This piece joins the two halves of a robot's upper arm. Take z = 0 at its upper end, z pointing down, with angles right-handed about z from the arm's forward direction.

At z = 0 the upper link's Ø84 face rests on it. That link has a neck below the face, Ø63.96, 20 mm long and bored Ø48, with radial M5 threads at z = 12 at 108°, 228° and 348°. At z = 46 it stands on the lower link, Ø88 there, with a Ø67 register and six M4 threads, 10 mm deep, on a Ø74 circle starting at 0°.

The lower joint is made first. Loose cables need the Ø48 kept free. A brake stop puts up to 120 N m on it, in bending or twist. It is in plain sight and gets splashed with cleaner. We need 50 a year.

A round piece between two round faces is a turning job. I take 6061-T6. Its surface is bare, so splashed cleaner must be wiped off.

The outside is Ø84, flush with the upper link, and the bore Ø64 takes the neck. That leaves a 10 mm wall, with the six M4 holes in its middle. Their heads sink 4.5 mm into the upper end, where the upper link then covers them. In bending the worst screw carries 4 × 120 / (6 × 0.074) = 1.1 kN, which an M4 bears.

The neck is held by three countersunk M5 screws from outside. In twist each takes 120 / (3 × 0.032) = 1.25 kN in shear.

At the lower end a 3 mm spigot, Ø66.96, centres the piece in the register. The bore narrows to Ø60 behind it; at Ø64 the spigot's wall would be only 1.5 mm. A groove 0.8 mm wide runs round the outside near that end.

CAD program (build123d, mm):

```python
"""Upper arm coupling."""

import math
from collections import namedtuple
from functools import cache
from build123d import *

Z = Vector(0, 0, 1)
PITCH = {2: 0.4, 2.5: 0.45, 3: 0.5, 4: 0.7, 5: 0.8, 6: 1, 8: 1, 20: 1.5}  # M8 and M20 are fine threads
CLEAR = {2.5: 2.9, 3: 3.4, 4: 4.5, 5: 5.5, 6: 6.6}
PLAY, LEAD_IN, DRILL_ANGLE = 0.04, 0.4, 140  # a spigot's clearance, the usual chamfer of a turned edge, the drills' point
UP = (Align.CENTER, Align.CENTER, Align.MIN)
Bore = namedtuple("Bore", "kind at way d depth")  # kind: drill, through, flat, sink, ream, ream through, tap, tap through
Profile = namedtuple("Profile", "outer inner")  # (r, z) points of a turned piece, z rising


def polar(r, angle, z=0):
    return Vector(r * math.cos(math.radians(angle)), r * math.sin(math.radians(angle)), z)


def circle(d, count, z, start=0):
    """Points on a bolt circle."""
    return [polar(d / 2, start + 360 * k / count, z) for k in range(count)]


def frame(at, way, x_dir=None):
    return Plane(at, x_dir=x_dir, z_dir=way).location


def bores(kind, points, way, d, depth=0):
    return [Bore(kind, Vector(at), way, d, depth) for at in points]


def radial(kind, d, count, z, start, size, depth):
    return [Bore(kind, at, -Vector(at.X, at.Y).normalized(), size, depth) for at in circle(d, count, z, start)]


def pilot_drill(hole):
    """Diameter and full depth of the drill that goes ahead of a tap or reamer."""
    if hole.kind.startswith("tap"):
        return round(hole.d - PITCH[hole.d] + 0.001, 2 if hole.d < 3 else 1), hole.depth + 2.5 * PITCH[hole.d] * (hole.kind == "tap")
    if hole.kind.startswith("ream"):
        return hole.d - (0.2 if hole.d <= 13 else 0.5), hole.depth + 0.7 * (hole.kind == "ream")
    return hole.d, hole.depth


@cache
def hole_shape(kind, d, depth):
    core, deep = pilot_drill(Bore(kind, None, None, d, depth))
    if kind == "sink":
        side = [(d / 2, 0), (0, d / 2)]
    elif kind == "flat" or kind.endswith("through"):
        side = [(d / 2, 0), (d / 2, depth), (0, depth)]
    else:
        side = [(d / 2, 0), (d / 2, depth), (core / 2, depth), (core / 2, deep), (0, deep + core / 2 / math.tan(math.radians(DRILL_ANGLE / 2)))]
    return Solid.revolve(Face(Wire.make_polygon([(r, 0, z) for r, z in dict.fromkeys([(0, 0), *side])])), 360, Axis.Z)


def drill(holes):
    """Cuts the holes from the part that is being built."""
    for size in dict.fromkeys((hole.kind, hole.d, hole.depth) for hole in holes):
        cut([frame(hole.at, hole.way) * hole_shape(*size) for hole in holes if (hole.kind, hole.d, hole.depth) == size])


def cut(shapes):
    add(shapes, mode=Mode.SUBTRACT)


def stepped(start, outer, inner=(), edge=LEAD_IN):
    """A turned outline from (diameter, z where it ends) steps, with a lead-in on every outside edge."""
    def side(steps, out):
        plain, z = [(-out * 99, start)], start
        for d, to in steps:
            plain, z = plain + [(d / 2, z), (d / 2, to)], to
        plain.append((-out * 99, z))
        points = []
        for a, (r, z), b in zip(plain, plain[1:], plain[2:]):
            across, along = (a, b) if a[1] == z else (b, a)
            size = min(edge, 0.4 * out * (r - across[0]))
            pair = [(r - out * size, z), (r, z + math.copysign(size, along[1] - z))]
            points += [(r, z)] if size < 0.15 else pair if across is a else pair[::-1]
        return points
    return Profile(side(outer, 1), side(inner, -1) if inner else [(0, start), (0, outer[-1][1])])


def half_section(profile):
    return Face(Wire.make_polygon([(r, 0, z) for r, z in profile.outer + profile.inner[::-1]]))


CAP_HEAD = {2.5: (4.5, 2), 3: (5.5, 2.5), 4: (7, 3), 5: (8.5, 4), 6: (10, 5)}  # head, key


def make_ring(bore, outside, width):
    with BuildPart() as ring:
        Cylinder(outside / 2, width, align=UP)
        if bore:
            Cylinder(bore / 2, width, align=UP, mode=Mode.SUBTRACT)
    return ring.part


RACE_Z = 6
RACE_W = 10
SHIM_T = 0.2
RACE_END = RACE_Z + RACE_W
FLANGE_END = RACE_END + SHIM_T
CUP_BOSS = 4
CUP_PLAY = 0.02
TUBE_SEAT = 10
TUBE_FLOAT = 0.5
TUBE_BEARING = (10, 15, 4)
WEB_T, END_TURNS, SEAT_T, SPIGOT_H = 8.5, 3.5, 4, 2
BOARD_T = 1.6
ENCODER_T = 1.5
ENCODER_GAP = 1.3
MOTOR_RING_HUB, OUTPUT_RING_HUB, OUTPUT_RING_LIP = (26, 3.2), (16, 3), 0.6  # diameter, length


class Size(namedtuple("Size", "name d band bearing plate gear spline cup boss out_screw cup_screw stator brake watts")):
    """bearing: bore, outside; plate: the clamp plate's thickness; gear: size, length; spline: outside, bolt circle, width, screws; boss: the flexspline's bore, outside, dowel circle;
    screws: thread, circle, count; stator: outside, bore, stack; brake: outside, length, N m."""
    link_pcd = property(lambda s: s.d - 10)
    spigot = property(lambda s: s.d - 17)
    cup_z = property(lambda s: FLANGE_END + s.plate)
    gear_end = property(lambda s: s.cup_z + s.gear[1])
    spline_z = property(lambda s: s.gear_end - s.spline[2])
    wave_z = property(lambda s: s.spline_z - 0.5)
    stack_z = property(lambda s: s.gear_end + WEB_T + END_TURNS + 0.5)
    stack_end = property(lambda s: s.stack_z + s.stator[2])
    motor_end = property(lambda s: s.stack_end + END_TURNS + SPIGOT_H + 0.5)
    motor_d = property(lambda s: s.stator[0] + 12)
    seat_pcd = property(lambda s: s.stator[0] + 6)
    brake_z = property(lambda s: s.motor_end + SEAT_T)
    brake_end = property(lambda s: s.brake_z + s.brake[1])
    shaft_end = property(lambda s: s.brake_end + 0.5 + MOTOR_RING_HUB[1])
    board_z = property(lambda s: s.shaft_end + ENCODER_T + ENCODER_GAP)
    board_top = property(lambda s: s.board_z + BOARD_T)
    tube_end = property(lambda s: s.board_top + ENCODER_GAP + ENCODER_T + OUTPUT_RING_HUB[1] - OUTPUT_RING_LIP)
    stub = property(lambda s: min(TUBE_SEAT, s.cup_screw[1] - CAP_HEAD[s.cup_screw[0]][0] - 0.3) - CUP_PLAY)
    tube_z = property(lambda s: s.cup_z + CUP_BOSS + s.cup_screw[0] + 0.5)
    steady_z = property(lambda s: s.shaft_end - TUBE_FLOAT - TUBE_BEARING[2])
    lead_r = property(lambda s: (s.stator[0] - LEAD_D) / 2)
    dowel = property(lambda s: polar(s.bearing[0] / 2 - 1, 180 / s.out_screw[2]))
    # The coupling takes only d, link_pcd and spigot; the rest sizes the arm's joints.
    plate_metal = property(lambda s: "alloy steel 42CrMo4" if s is LARGE else "aluminium 7075-T6")
    race_squeeze = property(lambda s: 0.06 if s is LARGE else 0.02)


LARGE = Size("Large", 92, 42, (45, 70), 2.3, (20, 29), (70, 62, 7.5, 16), 51, (16, 32, 27), (5, 34, 8), (5, 24, 8), (60, 38, 18), (56, 14.5, 1.2), 270)
MEDIUM = Size("Medium", 84, 42, (40, 65), 4.3, (17, 26.5), (60, 54, 6.5, 16), 43.5, (10, 27.2, 21.5), (4, 32, 8), (5, 19, 6), (54, 34, 15), (48, 14, 0.7), 180)
LEAD_D = 2
COUPLING_FROM = 135
COUPLING_TO = 181
NECK_D = 64
NECK_SCREW_Z = 12
NECK_ANGLE = 108
NECK_SINK = 12
COUPLING_LEN = COUPLING_TO - COUPLING_FROM
COUPLING_PROFILE = stepped(0, [(MEDIUM.d, COUPLING_LEN), (MEDIUM.spigot - PLAY, COUPLING_LEN + 3)], [(NECK_D, COUPLING_LEN - 4), (60, COUPLING_LEN + 3)])
COUPLING_SEAM = (0.8, COUPLING_LEN - 6, MEDIUM.d - 1)  # a groove: width, place, diameter
COUPLING_HOLES = (bores("flat", circle(MEDIUM.link_pcd, 6, 0), Z, 7.5, 4.5) + bores("through", circle(MEDIUM.link_pcd, 6, 4.5), Z, CLEAR[4], COUPLING_LEN - 4.5))
COUPLING_CROSS_HOLES = radial("through", MEDIUM.d, 3, NECK_SCREW_Z, NECK_ANGLE, 5.2, 11) + radial("sink", MEDIUM.d, 3, NECK_SCREW_Z, NECK_ANGLE, NECK_SINK, 0)

with BuildPart() as coupling:
    revolve(half_section(COUPLING_PROFILE), Axis.Z)
    cut(Pos(0, 0, COUPLING_SEAM[1]) * make_ring(COUPLING_SEAM[2], MEDIUM.d + 1, COUPLING_SEAM[0]))
    drill(COUPLING_HOLES + COUPLING_CROSS_HOLES)

result = coupling.part
```
